This part joins a 3 kW motor to a gear case and carries the shaft's front bearing. 3,000 a year. Distances run from the joint face, positive towards the motor.

- Gear case: 165 mm bore, 6 mm deep; flange 206 mm; eight M8 screws on 184 mm, 33 mm long with heads, fitted from the motor's side.
- Inside the case, a gear wheel's face lies at −43.5; the motor pinion's middle is at −53.
- Bearing 30 x 62 x 16 mm, from −21 to −5, held both ways.
- Oil seal 30 x 47 x 7 mm, from −33 to −26.
- Motor frame: face at 72, recess 151 x 4 mm, four M6 threads on 170 mm.
- Winding heads, 132 mm across, reach forward to 40.
- Bearing load at peaks: 2.5 kN across, 0.8 kN along.
- The rotor's air gap is 0.35 mm.

The pinion hangs beyond the bearing, so the bearing has to come as near to it as possible. A nose reaches 33 mm into the gear case, 10.5 mm short of the wheel. It puts the bearing's middle 40 mm from the pinion's. Behind the joint face, from 0 to 16 mm, that lever would be 61 mm.

A shoulder and a circlip hold the bearing both ways, because helical thrust reverses with rotation. Cast iron expands much like the bearing's ring and so keeps its fit when warm.

Between flange and frame the body narrows to a neck 158 mm across. From the flange to the screw ears are 42 mm, so the 33 mm long flange screws can be brought in from the side. Inside, the winding heads stay 3.8 mm clear of the iron. Three ribs stiffen the neck.

It is sand-cast and then turned. Bearing seat and frame register must share one axis, since the air gap is only 0.35 mm. The spigot must share it too, because it places the pinion in mesh with the gear wheel.

CAD program (FreeCAD, mm):

```python
"""Front shield."""

import FreeCAD as App
import Part
from FreeCAD import Vector
from math import cos, radians, sin


def polar(r, angle):
    return r * cos(radians(angle)), r * sin(radians(angle))


FRONT_BEARING = (30, 62, 16)
FRONT_SEAL = (30, 47, 7)
CLIPS = {16: (15.2, 1, 1.1, 2.2, 3.7), 22: (21, 1.2, 1.3, 2.8, 4.2), 30: (28.6, 1.5, 1.6, 3.5, 5),  # DIN 471: groove, ring, slot, back, lug
         50: (53, 2, 2.15, 4.6, 6.5), 62: (65, 2, 2.15, 5.5, 7.3), 110: (114, 4, 4.15, 9, 10.4)}  # DIN 472
SEAL_LEAD = (0.35, 2)
SPIGOT_PLAY = 0.02
EDGE = 0.5  # the chamfer on machined edges that a hand meets
FLANGE_R = 103
SPIGOT_D = 165
FLANGE_CIRCLE = 184
FLANGE_SCREWS = 8
FLANGE_T, NECK_R, COLLAR_R, COLLAR_AT, RIB_R, NOSE, NOSE_R, SPIGOT_L, COUNTERBORE = 20, 79, 83, 62, 89, -33, 38, 4, (14, 7.5)
FRAME_START = 72
EAR_CIRCLE = 85
EAR_R = 6
SHIELD_EAR = 10
FRONT_REGISTER = (151, 4)
FRONT_BEARING_AT = -21
Z = Vector(0, 0, 1)


def turned(profile, arc=360):
    """A body of revolution about z from (radius, height) corners."""
    points = [Vector(r, 0, z) for r, z in profile]
    return Part.Face(Part.makePolygon(points + points[:1])).revolve(Vector(0, 0, 0), Z, arc)


def flange_screw_places():
    return [polar(FLANGE_CIRCLE / 2, (k + 0.5) * 360 / FLANGE_SCREWS) for k in range(FLANGE_SCREWS)]


def countersink(d, mouth):
    """The chamfer at the mouth of a hole that goes down from this point."""
    return Part.makeCone(d / 2 - EDGE, d / 2 + 2 * EDGE, 3 * EDGE, mouth - Vector(0, 0, 2 * EDGE))


def ear(start, length):
    """One of the four lugs that the motor's joints are screwed by."""
    a, b, r = EAR_CIRCLE - 3.5, EAR_CIRCLE, EAR_R
    outline = Part.Wire([
        Part.LineSegment(Vector(a, -r, start), Vector(b, -r, start)).toShape(),
        Part.Arc(Vector(b, -r, start), Vector(b + r, 0, start), Vector(b, r, start)).toShape(),
        Part.LineSegment(Vector(b, r, start), Vector(a, r, start)).toShape(),
        Part.Arc(Vector(a, r, start), Vector(a - r, 0, start), Vector(a, -r, start)).toShape(),
    ])
    return Part.Face(outline).extrude(Vector(0, 0, length)).rotated(Vector(0, 0, 0), Z, 45)


def rib():
    """The rib along +x, between the flange and the collar."""
    corners = [(NECK_R - 4, FLANGE_T - 4), (RIB_R, FLANGE_T - 4), (RIB_R - 2, FRAME_START - 1), (NECK_R - 4, FRAME_START - 1)]
    points = [Vector(x, -4, z) for x, z in corners]
    body = Part.Face(Part.makePolygon(points + points[:1])).extrude(Vector(0, 8, 0))
    return body.makeFillet(3, [e for e in body.Edges if e.BoundBox.YLength > 7])


FRONT_CLIP_AT, WEB_TOP = FRONT_BEARING_AT + FRONT_BEARING[2], 6
FRONT_REGISTER_R = FRONT_REGISTER[0] / 2 - SPIGOT_PLAY
SHIELD_FACE = [(NOSE_R - 1, NOSE), (NOSE_R, NOSE + 1), (NOSE_R, -SPIGOT_L), (SPIGOT_D / 2 - 1, -SPIGOT_L), (SPIGOT_D / 2 - SPIGOT_PLAY, 1 - SPIGOT_L),
               (SPIGOT_D / 2 - SPIGOT_PLAY, 0), (FLANGE_R - EDGE, 0), (FLANGE_R, EDGE), (FLANGE_R, FLANGE_T - 2)]
SHIELD_REGISTER = [(FRONT_REGISTER_R, FRAME_START), (FRONT_REGISTER_R, FRAME_START + 3), (FRONT_REGISTER_R - 0.5, FRAME_START + 3.5)]


def front_shield_body():
    seal, seat = FRONT_SEAL[1] / 2, FRONT_BEARING[1] / 2
    body = turned([(seal, NOSE + SEAL_LEAD[1]), (seal + SEAL_LEAD[0], NOSE), *SHIELD_FACE, (FLANGE_R - 2, FLANGE_T), (NECK_R + 3, FLANGE_T), (NECK_R, FLANGE_T + 3), (NECK_R, COLLAR_AT),
                   (COLLAR_R, COLLAR_AT + 3), (COLLAR_R, FRAME_START), *SHIELD_REGISTER, (71, FRAME_START + 3.5), (68.5, WEB_TOP + 4), (64.5, WEB_TOP),
                   (seat + 1, WEB_TOP), (seat, WEB_TOP - 1), (seat, FRONT_BEARING_AT), (seal, FRONT_BEARING_AT)])
    ears = [ear(COLLAR_AT, SHIELD_EAR).rotated(Vector(0, 0, 0), Z, angle) for angle in (0, 90, 180, 270)]
    ribs = [rib().rotated(Vector(0, 0, 0), Z, angle) for angle in (0, 90, 180)]
    return body.multiFuse(ears + ribs).removeSplitter()


d = FRONT_BEARING[1]
shield = front_shield_body()
collar_top = [f for f in shield.Faces
              if f.BoundBox.ZMin > FRAME_START - 0.1 and f.BoundBox.ZMax < FRAME_START + 0.1][0]
shield = shield.makeChamfer(EDGE, collar_top.OuterWire.Edges)

cuts = [Part.makeCylinder(CLIPS[d][0] / 2, CLIPS[d][2], Vector(0, 0, FRONT_CLIP_AT))]
for x, y in flange_screw_places():
    cuts.append(Part.makeCylinder(4.5, FLANGE_T, Vector(x, y, 0)))
    cuts.append(Part.makeCylinder(COUNTERBORE[0] / 2, COUNTERBORE[1], Vector(x, y, FLANGE_T - COUNTERBORE[1])))
    cuts.append(countersink(COUNTERBORE[0], Vector(x, y, FLANGE_T)))
for angle in (45, 135, 225, 315):
    cuts.append(Part.makeCylinder(3.3, SHIELD_EAR, Vector(*polar(EAR_CIRCLE, angle), COLLAR_AT)))

result = shield.cut(cuts).removeSplitter()
Part.show(result)
```
